Fingers must be kept out of a slow, strong gear mesh beside a machine's side wall.

Datum: the pinion's axis and inner end face. x points to the big wheel, z to the side wall.
- Pinion: 132 across its teeth to z = 66, then a hub of 110 to z = 88.
- Wheel: axis at x = 438, tip radius 380, from z = 3 to 63.
- A bearing ring, 98 across, comes up to z = 0 from below; its block starts at z = -10.
- Mounting face at z = 123, with M6 threads at x = -92, y = ±30. The wall is at z = 133.
- A cover sheet is held by M5 screws on the upper side, at x = ±34, z = 14.
- A front sheet with its own screws stands at x = 61 to 63, as wide as the guard, from z = 71 to 123. It shuts the guard's open front between wheel and wall.
- The guard goes on from behind with the shaft in place, and no gap to the wheel exceeds 10 mm.
- One version for both ends of the shaft. 240 a year.

The guard has to slide over a shaft that is already there, so it is a box open toward the wheel. I cut it from 2 mm DC01 and bend foot, end and both sides from the back panel; this needs no welding.

Inside it is 150 wide, which leaves 9 mm round the teeth. The sides run forward to x = 59, about 6 mm from the wheel's tips. The end panel lies between bearing block and wheel, 7 mm from the wheel's face. Its open slot, 108 wide, passes the bearing ring with 5 mm to spare; the cover sheet closes most of the rest. But the cover drops over the shaft from above, so its own slot, also 108 wide, is open downward. Where the two slots cross, below the ring on the wheel's side, hood and cover alone leave a hole 22 mm wide right at the teeth, and a finger goes in. So I ask the cover's designer for a second sheet, which goes on from below: 2 mm thick and 104 wide, so that it lies in the cover's slot with 2 mm to spare on each side, and cut out to a radius of 54 round the shaft, which leaves 5 mm round the ring. Its leg, bent toward the wall, lies under the hood's lower side and is held there by two M5 screws at x = ±34, z = 14. Without this sheet the mesh isn't guarded, and the machine mustn't run.

The foot lies on the mounting face with two 6.6 mm holes, and the sides reach 5 mm past it to narrow the gap at the wall. Both sides have the 6.4 mm holes for clinch nuts, so one blank serves either end of the shaft: the cover's nuts go into whichever side is on top, the second sheet's into the other.

The model, in FreeCAD:

```python
"""Pinion hood. Open toward the wheel, along x; its foot lies on the mounting face. z = 0 is the end panel's outer face, 6 below the pinion's inner end face."""

import math

import FreeCAD as App
import Part
from FreeCAD import Vector

SIDES = (-1, 1)
HOOD_T, HOOD_R, HOOD_FRONT, HOOD_L, HOOD_FOOT, HOOD_SLOT = 2, 77, 59, 129, 27, 108  # 6 to 7 from the wheel
HOOD_SCREWS = [(-HOOD_R - 15, s * 30) for s in SIDES]
HOOD_TAB = 5  # the sides reach so far past the foot, toward the wall
CHEEK_SCREWS = [(s * 34, 20) for s in SIDES]
CLEAR = {4: 4.5, 5: 5.5, 6: 6.6, 8: 9, 10: 11, 12: 13.5, 16: 17.5}  # ISO 273
CLINCH_HOLE = 6.4


def rounded_face(corners):
    """Face from (point, radius) pairs; the rounded corners are right angles, the last corner is sharp."""
    edges = []
    start = corners[-1][0]
    for i, (p, radius) in enumerate(corners):
        if radius == 0:
            edges.append(Part.LineSegment(start, p).toShape())
            start = p
            continue
        u = (corners[i - 1][0] - p).normalize()
        v = (corners[i + 1][0] - p).normalize()
        a, b = p + u * radius, p + v * radius
        middle = p + (u + v) * (radius * (1 - math.sqrt(0.5)))
        edges.append(Part.LineSegment(start, a).toShape())
        edges.append(Part.Arc(a, middle, b).toShape())
        start = b
    return Part.Face(Part.Wire(edges))


t, r = HOOD_T, HOOD_R - HOOD_T / 2
r_in, r_out = t, 2 * t  # bend radii

# back and sides
z = 3 * t
walls = rounded_face([
    (Vector(HOOD_FRONT, -HOOD_R, z), 0),
    (Vector(-HOOD_R, -HOOD_R, z), r_out),
    (Vector(-HOOD_R, HOOD_R, z), r_out),
    (Vector(HOOD_FRONT, HOOD_R, z), 0),
    (Vector(HOOD_FRONT, HOOD_R - t, z), 0),
    (Vector(-HOOD_R + t, HOOD_R - t, z), r_in),
    (Vector(-HOOD_R + t, -HOOD_R + t, z), r_in),
    (Vector(HOOD_FRONT, -HOOD_R + t, z), 0),
]).extrude(Vector(0, 0, HOOD_L - 6 * t))

side_l = HOOD_FRONT + HOOD_R - 3 * t
sides = [
    Part.makeBox(side_l, t, HOOD_L + HOOD_TAB - 3 * t, Vector(HOOD_FRONT - side_l, s * r - t / 2, 3 * t))
    for s in SIDES
]

# end panel, back and foot
y = -(HOOD_R - 3 * t)
panel = rounded_face([
    (Vector(HOOD_FRONT, y, 0), 0),
    (Vector(-HOOD_R, y, 0), r_out),
    (Vector(-HOOD_R, y, HOOD_L - t), r_in),
    (Vector(-HOOD_R - HOOD_FOOT, y, HOOD_L - t), 0),
    (Vector(-HOOD_R - HOOD_FOOT, y, HOOD_L), 0),
    (Vector(-HOOD_R + t, y, HOOD_L), r_out),
    (Vector(-HOOD_R + t, y, t), r_in),
    (Vector(HOOD_FRONT, y, t), 0),
]).extrude(Vector(0, -2 * y, 0))

hood = walls.multiFuse(sides + [panel]).removeSplitter()

# the slot is open toward the wheel
slot = Part.makeCylinder(HOOD_SLOT / 2, t).fuse(
    Part.makeBox(HOOD_R, HOOD_SLOT, t, Vector(0, -HOOD_SLOT / 2, 0))
).removeSplitter()
hood = hood.cut(slot)

for x, y in HOOD_SCREWS:
    hood = hood.cut(Part.makeCylinder(CLEAR[6] / 2, HOOD_L + 2, Vector(x, y, -1)))
for x, z in CHEEK_SCREWS:
    # in both sides, for clinch nuts
    hood = hood.cut(Part.makeCylinder(CLINCH_HOLE / 2, 2 * HOOD_R + 2, Vector(x, -HOOD_R - 1, z), Vector(0, 1, 0)))

result = hood.removeSplitter()
Part.show(result)
```
